A sprung lever under the plate carrier of a washer squares up the plate. At the loading place this part, fixed on the deck, must hold the lever's cam aside so that the plate comes free. The carrier may arrive by sliding or be set down from above.

Datum: this part's axis at the deck's top face.

- Deck: plastic, 3 mm thick, hole 4.2 mm; room below for an M4 lock nut 5 mm high.
- Carrier underside: 5 mm above the deck.
- Cam: lower end 0.5 mm above the deck. Its face must be held 3 mm from the axis. Released, it stands as near as 1.35 mm.
- The cam presses sideways with about 2.5 N. At this corner the carrier bears down with about 2.5 N, and it should sink fully by itself.
- Buffer and ethanol on the deck.
- 1,000 a year.

Two ways of arriving call for two shapes on one pin. For sliding, a cylinder of 6 mm holds the cam 3 mm off the axis. It is 1.2 mm high, so it overlaps the cam's end by 0.7 mm.

For setting down, a cone rises from there to a 1.8 mm tip at 4.5 mm. The tip's radius of 0.9 mm passes inside the released cam at 1.35 mm, and the cone then wedges the cam outwards. The cone stands 32 degrees to the axis, so 2.5 N sideways needs about 1.6 N of weight, or 2.4 N with a friction of 0.2. The carrier has 2.5 N here, so a rougher cam would need a light push. The tip stays 0.5 mm under the carrier.

Below the deck an M4 shank of 9.5 mm passes the plastic and the whole lock nut. A 3 mm undercut under the head lets the thread run out and the head sit flat. A pin that is round all over would spin with the lock nut, and pliers would scar the face that the cam rides on. So the shank's lower end has a hexagon socket, 2 mm across flats and 2 mm deep, and a key holds the pin while a spanner turns the nut. Turned stainless 303 gives a smooth cone, but it can pit where salty buffer dries on it, and a pitted cone is rougher. The pin is therefore turned from stainless 316, which resists this better, though it is slower to cut.

The part in CadQuery (millimetres):

```python
"""Centring pin, turned from stainless 316."""

import cadquery as cq

PIN_D = 6
PIN_H = 4.5
PIN_LAND = 1.2
PIN_TIP = 1.8
PIN_SHANK = 9.5
KEY = 2  # across flats
KEY_DEPTH = 2


def turned(*points):
    """A solid of revolution from (diameter, z) points."""
    return (
        cq.Workplane("XZ")
        .polyline([(d / 2, z) for d, z in points])
        .close()
        .revolve(360, (0, 0), (0, 1))
    )


def key_socket():
    """A hexagon in the shank's lower end, to hold the pin while the nut turns."""
    end = cq.Workplane("XY", origin=(0, 0, -PIN_SHANK))
    return end.polygon(6, 2 * KEY / 3**0.5).extrude(KEY_DEPTH)


result = turned(
    (0, -PIN_SHANK),
    (3, -PIN_SHANK),
    (4, 0.5 - PIN_SHANK),
    (4, -1.4),
    (3, -1.4),
    (3, 0),
    (PIN_D, 0),
    (PIN_D, PIN_LAND),
    (PIN_TIP, PIN_H),
    (0, PIN_H),
).cut(key_socket())
```
